To open a carpet knife, the user lifts a folding grip on the screw's head and turns it like a wing; folded, it must lie flat. Design this grip. Datum: the hinge axis, at the screw's centre.

- Screw head: octagon 13.6 mm across flats, its sides about 6.85 mm from the centre at the hinge. It stands on an 18.6 mm flange, whose top is 1.35 mm below the axis.
- A groove of 2.3 mm radius runs across the flange under the axis.
- Two bought grooved pins, 2 x 6 mm, lie from 4.2 to 10.2 mm either side of the centre. Their outer halves must be fast in this part.
- An O-ring of 0.6 mm cord goes between head and grip on each pin, squeezed to 0.5 mm.
- The handle rises 14 mm from the axis on the folding side; the surface before it is 2 mm below the axis.
- Torque: 1 N m by hand.
- A fingernail must be able to lift it.
- 50,000 a year.

A half ring round the octagon gives a wide wing that folds into almost no height. It is 20.4 mm wide, so 1 N m takes 49 N on each edge, which fingers can give. It is 2.7 mm thick and rests on the flange when folded.

The opening is octagonal, 15 mm across flats, and clears the head by 0.7 mm a side. The ring reaches 13.2 mm from the hinge, short of the handle's rise and 3.9 mm past the flange. That overhang lies about 0.7 mm above the handle, so a nail can get under its lip, which is stepped down by 0.5 mm on top.

Knuckles of 3.6 mm diameter start 7.35 mm from the centre, leaving the O-rings their 0.5 mm. Each has a small rib along its side.

Zinc die casting gives this shape in one shot, parted through the hinge axis. Both eyes are drilled in line at 2 mm, so the pins' grooves bite. Nickel plating finishes it.

The model, in CadQuery:

```python
"""Ring."""

import math
import cadquery as cq

DRAFT = 2
RING_R, RING_W, RING_T, RING_AF, RING_CORNER_R = 13.2, 20.4, 2.7, 15, 3
LIP_X, LIP_STEP = 11.2, 0.5
KNUCKLE_D, KNUCKLE_IN, KNUCKLE_OUT = 3.6, 7.35, 10.3
NIB_R, NIB_T = 2.15, 0.8
PIN_D = 2


def ring_casting():
    """The ring about its hinge axis, y."""
    half_t, half_w = RING_T / 2, RING_W / 2

    # the rounded corners run from the straight sides into the rim
    corner_x = math.sqrt((RING_R - RING_CORNER_R) ** 2 - (half_w - RING_CORNER_R) ** 2)
    scale = RING_R / (RING_R - RING_CORNER_R)
    rim_x, rim_y = corner_x * scale, (half_w - RING_CORNER_R) * scale
    plate = (
        cq.Workplane("XY")
        .moveTo(0, -half_w)
        .lineTo(corner_x, -half_w)
        .tangentArcPoint((rim_x, -rim_y), relative=False)
        .threePointArc((RING_R, 0), (rim_x, rim_y))
        .tangentArcPoint((corner_x, half_w), relative=False)
        .lineTo(0, half_w)
        .close()
        .extrude(half_t, both=True, taper=DRAFT)
    )

    # octagonal opening, a flat towards +x, widening from the middle to both faces
    upper = (
        cq.Workplane("XY")
        .polygon(8, RING_AF, circumscribed=True)
        .extrude(half_t, taper=-DRAFT)
    )
    face_af = RING_AF + RING_T * math.tan(math.radians(DRAFT))
    lower = (
        cq.Workplane("XY", origin=(0, 0, -half_t))
        .polygon(8, face_af, circumscribed=True)
        .extrude(half_t, taper=DRAFT)
    )
    ring = plate.cut(upper).cut(lower).faces("<Z or >Z").edges().fillet(0.3)

    # finger lip
    lip = cq.Workplane("XY", origin=(LIP_X, 0, half_t - LIP_STEP)).box(
        RING_R, RING_W, LIP_STEP, centered=(False, True, False)
    )
    ring = ring.cut(lip)

    for side in (-1, 1):
        knuckle = (
            cq.Workplane("XZ", origin=(0, -side * KNUCKLE_IN, 0))
            .circle(KNUCKLE_D / 2)
            .extrude(side * (KNUCKLE_OUT - KNUCKLE_IN))
            .edges("%CIRCLE")
            .fillet(0.3)
        )
        nib = (
            cq.Workplane("XZ", origin=(0, -side * (KNUCKLE_IN + 0.5), 0))
            .slot2D(2 * NIB_R, NIB_T)
            .extrude(side * (KNUCKLE_OUT - KNUCKLE_IN - 1))
        )
        ring = ring.union(knuckle.union(nib))
    return ring


pin = cq.Workplane("XZ").circle(PIN_D / 2).extrude(RING_W, both=True)

result = ring_casting().cut(pin)
```
